Staff free a robot's brakes by pressing one of six push buttons through a slot in its cast frame, and this piece closes the slot against dust and splashes while the buttons still work through it. The slot is 22 × 130 mm with 10.5 mm corner radii and passes through a wall 16 mm thick. Taking the wall's inner face as datum, the button tops stand 11 mm outward, in a row at 20 mm pitch centred in the slot; nothing may project beyond the outer face, and the yearly need is 400.

Thumb pressure has to reach one button at a time, so the front is a thin rubber skin. NBR is compression moulded into a shallow tray, open at the back, with front and sides 1.5 mm thick.

The tray is 13 mm deep. Its inside ends 11.5 mm from the datum, 0.5 mm clear of the buttons, so it doesn't press them by itself. Its front lies 3 mm below the wall's outer face, out of the way of knocks.

It holds by its own squeeze. The foot is 0.8 mm larger than the slot in length and width, and the front 0.4 mm, so it starts easily from the inside and tightens as it goes home. No screws or glue are needed. Whether a hard push can shift it should be tried.

The part in CadQuery (millimetres):

```python
"""Button membrane. Seals the slot; the brake buttons are pressed through it."""

import cadquery as cq

SQUEEZE = 0.8
BUTTON_SLOT = (22, 130)
BUTTON_HIGH = 26
MEMBRANE_WALL = 1.5
SPACER = 15


def oblong(grow):
    """A rectangle with round corners, the button slot grown all round."""
    wide, long = BUTTON_SLOT
    return cq.Sketch().rect(wide + 2 * grow, long + 2 * grow).vertices().fillet(10.5 + grow)


MEMBRANE_HIGH = BUTTON_HIGH - SPACER + 0.5 + MEMBRANE_WALL


def membrane_body(inset, start):
    return (
        cq.Workplane("XY")
        .placeSketch(
            oblong(SQUEEZE / 2 - inset).moved(cq.Location((0, 0, start))),
            oblong(SQUEEZE / 4 - inset).moved(cq.Location((0, 0, MEMBRANE_HIGH - inset))),
        )
        .loft(ruled=True)
        .faces(">Z")
        .edges()
        .fillet(2 - inset)
    )


membrane = membrane_body(0, 0).cut(membrane_body(MEMBRANE_WALL, -1))

result = membrane
```
